An oil buffer slows a breaker's opening stroke, and this part must hold the buffer and end the stroke. Heights count from the top of a steel shelf with a 45.5 mm hole. The buffer's body, threaded M45 × 1.5, comes up through the hole and ends at 23.3 mm; a ring nut pulls it down from below. Above it moves a piston cap 34 mm across. A hardened roller, 32 mm in diameter and 63.6 mm long, presses the cap down and must stop dead when its underside is at 47.3 mm, with up to 10.5 kN, 10,000 times. 400 a year.

The piston must not bottom, so the roller has to land on something solid round the cap. I make one thick ring that stands on the shelf, 60 mm outside and 47.3 mm high. Its lower part is threaded M45 × 1.5 for the buffer; above that a 36 mm bore leaves the cap 1 mm all round.

The roller lies across the bore and touches the ring on two short lines, 23 mm together. At 10.5 kN that is about 1,000 MPa of contact pressure, which would dent plain C45. So I turn, bore and thread the ring from C45 and harden only the top face by induction, which leaves the thread tough. The foot overlaps the shelf by 7 mm all round the hole.

The part in FreeCAD (millimetres):

```python
"""Stop collar. Holds the buffer and stands on the shelf; the lever's roller lands across its bore, which ends the opening stroke. Origin: on its axis, at the top end of the buffer's body, 23.3 above the shelf."""

import math
import FreeCAD as App
import Part
from FreeCAD import Vector


def polar(radius, angle):
    return Vector(radius * math.cos(math.radians(angle)), radius * math.sin(math.radians(angle)), 0)


UPRIGHT_TOP = 890
MAIN = Vector(130, 978, 0)
CRANK_R = 80
ROCKER_ANGLE = 18
BUFFER_TRAVEL = 20
BUFFER_ROLLER_D = 32
COLLAR_D = 60
BUFFER_D = 45
BUFFER_PITCH = 1.5
BUFFER_STROKE = 25
BUFFER_CAP = 34
BUFFER_CH = 16
BUFFER_PIN = MAIN - polar(CRANK_R, ROCKER_ANGLE)
COLLAR_TOP = BUFFER_STROKE + 3 + BUFFER_CH - BUFFER_TRAVEL
COLLAR_THREAD = BUFFER_PIN.y - BUFFER_ROLLER_D / 2 - COLLAR_TOP - UPRIGHT_TOP


def shaft(d, start, end, lead=0.5):
    """A shaft along z. lead is the chamfer of both ends."""
    body = Part.makeCylinder(d / 2, end - start, Vector(0, 0, start))
    return body.makeChamfer(lead, [e for e in body.Edges if isinstance(e.Curve, Part.Circle)])


part = shaft(COLLAR_D, -COLLAR_THREAD, COLLAR_TOP)
bottom = Vector(0, 0, -COLLAR_THREAD)
part = part.cut(Part.makeCylinder((BUFFER_CAP + 2) / 2, 200, Vector(0, 0, -100)))
part = part.cut(Part.makeCylinder((BUFFER_D - BUFFER_PITCH) / 2, COLLAR_THREAD + 4, bottom))
part = part.cut(Part.makeCylinder(BUFFER_D / 2, COLLAR_THREAD, bottom))

result = part.removeSplitter()
Part.show(result)
```
